When a 600 V knife switch opens under load, the arc must be pulled off the blade, cut up and cooled. Each of the three poles has a stack of three plates for this. Design the plate; we use 54,000 a year.

Datum: the blade's pivot axis, with the blade upright when closed. The blade is 3.2 mm thick and its tip sweeps a radius of 76 mm, forward through the stack. The plates stand upright, square to the blade's motion, 21, 30 and 39 mm forward of the axis. The moulded chamber round them is 34 mm wide between its walls and runs from 53 to 106 mm above the axis. Its walls can take grooves up to 2.5 mm deep. Gas must escape through vents at the chamber's top. Plates go in from below before the hood is mounted, and must not touch the blade.

Steel draws an arc toward itself by its magnetism, which copper or a moulding would not do. Plain DC01 strip, 1.5 mm thick, is enough, zinc plated against rust.

The plate is 38 mm wide, so each edge sits 2 mm deep in the chamber's grooves. It spans 53 to 96 mm above the axis and leaves about 10 mm free at the top for gas to reach the vents.

A notch lets the blade through. It is 9 mm wide, which gives 2.9 mm on either side of the blade, and keeps that width up to 77 mm, beyond the tip's sweep. Above that it narrows to about 2.4 mm at 87 mm. The arc is drawn up into the narrow end, where steel lies close on both sides, and off the blade's tip.

With 9 mm between plates, 7.5 mm of air separates them, so the arc breaks into short lengths in series. All nine plates are alike. One die blanks them; tumbling removes burrs that would catch in the grooves.

CAD program (build123d, mm):

```python
"""Splitter."""

from build123d import *

HOOD = (53, 110)
SPLITTER_V = (HOOD[0], 96)
SPLITTER_W = 38
SPLITTER_T = 1.5
BLADE_TIP = 76


def both_sides(points):
    return [(-x, y) for x, y in reversed(points)] + list(points)


def patch(x0, x1, y0, y1):
    with BuildSketch() as sketch, Locations(((x0 + x1) / 2, (y0 + y1) / 2)):
        Rectangle(abs(x1 - x0), abs(y1 - y0))
    return sketch.sketch


low, high = SPLITTER_V
with BuildPart() as plate:
    with BuildSketch() as outline:
        add(patch(-SPLITTER_W / 2, SPLITTER_W / 2, low, high))
        Polygon(*both_sides([(1.2, BLADE_TIP + 11), (4.5, BLADE_TIP + 1), (4.5, low)]), align=None, mode=Mode.SUBTRACT)
        fillet(outline.vertices(), 1)
    extrude(amount=SPLITTER_T)

result = plate.part
```
